Please design the axle for a mower's small front wheel. The wheel turns on two sealed 626 bearings with 6 mm bores, whose middles lie 7.2 mm either side of the wheel's centre. The axle itself stands still in a plastic fork. The fork's two cheeks have holes of 6.05 mm and measure 32.1 mm over their outer faces.

In the worst knock the wheel carries 130 N. The axle must not wander out sideways, and a dealer must be able to remove it from one side with hand tools when a bearing fails. Once fitted, it may stand out 8 mm beyond the cheek at each end. Nothing else stands beside the fork at that height, so there is room to draw out an axle of full length. Wet grass and fertiliser lie on it all summer. Quantity: 40,000 a year.

The load is light. Half of 130 N acts about 7.2 mm from its cheek, so the bending moment is 470 N·mm. On a 5.95 mm pin that is 23 MPa. The bearings set the diameter, not strength. At 5.95 mm the pin slides through bores and cheeks by hand.

I take stainless steel 304 because the pin lives in wet grass. With a head at one end, cold heading makes it from wire with almost no waste at 40,000 a year.

The head is 10 mm across and 2 mm thick, and rests against one cheek. At the other end a rolled groove, 5 mm in diameter and 0.75 mm wide, takes a DIN 6799 clip that a screwdriver pushes off. The groove begins 32.5 mm from the head, which leaves 0.4 mm of end play over the 32.1 mm fork. The pin is 36 mm long under the head, so 2.75 mm of metal backs the clip. A chamfer helps it into the bearings.

CAD program (CadQuery, mm):

```python
"""Caster pin."""

import cadquery as cq

PIN_D, PIN_L, PIN_GROOVE = 5.95, 36, 32.5


def headed_pin(d, length, head_d, head_h, groove_at, groove_d, groove_w):
    """A pin that stands on its head, with a groove for a DIN 6799 clip."""
    pin = cq.Workplane("XY").circle(d / 2).extrude(length).faces(">Z").edges().chamfer(0.6)
    head = cq.Workplane("XY").circle(head_d / 2).extrude(-head_h).faces("<Z").edges().chamfer(0.4)
    groove = (
        cq.Workplane("XY")
        .workplane(offset=groove_at)
        .circle(d)
        .circle(groove_d / 2)
        .extrude(groove_w)
    )
    return pin.union(head).cut(groove)


CASTER_PIN = (PIN_D, PIN_L, 10, 2, PIN_GROOVE, 5, 0.75)

result = headed_pin(*CASTER_PIN)
```
